A stone saw throws water and grit at its left-hand stand. Each of the stand's three open bays needs a wall that stops the spray; yearly need is 180.

Measure heights from the floor and lengths from the middle of a bay.

- Posts stand at ±690 mm and are 120 mm wide. An inner post is shared with the next bay, whose wall needs its own landing there.
- A sill closes the bay from 365 to 465 mm, and a beam from 1,150 to 1,330 mm. Posts, sill and beam are flush on the outside.
- Gussets 10 mm thick stand out from the middle of the posts' outer faces, up to 421 mm.

The wall carries no machine load, only spray, small chips and an occasional knock.

A flat sheet on the outside of the stand closes the bay without folds or a frame. It is 1,340 x 760 mm, laser-cut from 3 mm S235 and welded to the posts.

The length laps each post by 40 mm. On a shared post that leaves 40 mm between neighbouring panels, so each can be welded along its own edge.

Mounted from 430 to 1,190 mm, it laps the sill by 35 mm and the beam by 40 mm, so spray meets no open slot. The panel ends 15 mm short of the gussets, so its corners need no notches. The corners have a 2 mm radius. There are no holes.

The model, in build123d:

```python
"""Splash panel, drawn lying flat: x runs along the bay from its middle, y runs up from 810 mm above the floor, and the face at z = 0 lies against the stand."""

from build123d import *

X, Y, Z = Vector(1, 0, 0), Vector(0, 1, 0), Vector(0, 0, 1)
DOWN_FROM = (Align.CENTER, Align.CENTER, Align.MAX)
POST_PITCH = 1380


def at(x=0, y=0, z=0, up=Z, along=None):
    """A place whose own z points up, and whose own x points along."""
    return Location(Plane((x, y, z), x_dir=along or (Y if abs(up.X) > 0.9 else X), z_dir=up))


def drill(face, spots, d, depth):
    """Holes of diameter d down from a face. Those at a thread's major diameter are tapped."""
    with Locations(face), Locations(*spots):
        Cylinder(d / 2, depth, align=DOWN_FROM, mode=Mode.SUBTRACT)


length = POST_PITCH - 40
width = 760
t = 3
holes = ()
corner = 2

with BuildPart() as piece:
    with BuildSketch():
        RectangleRounded(length, width, corner)
    extrude(amount=t)
    for spots, d in holes:
        drill(at(z=t), spots, d, t)

result = piece.part
```
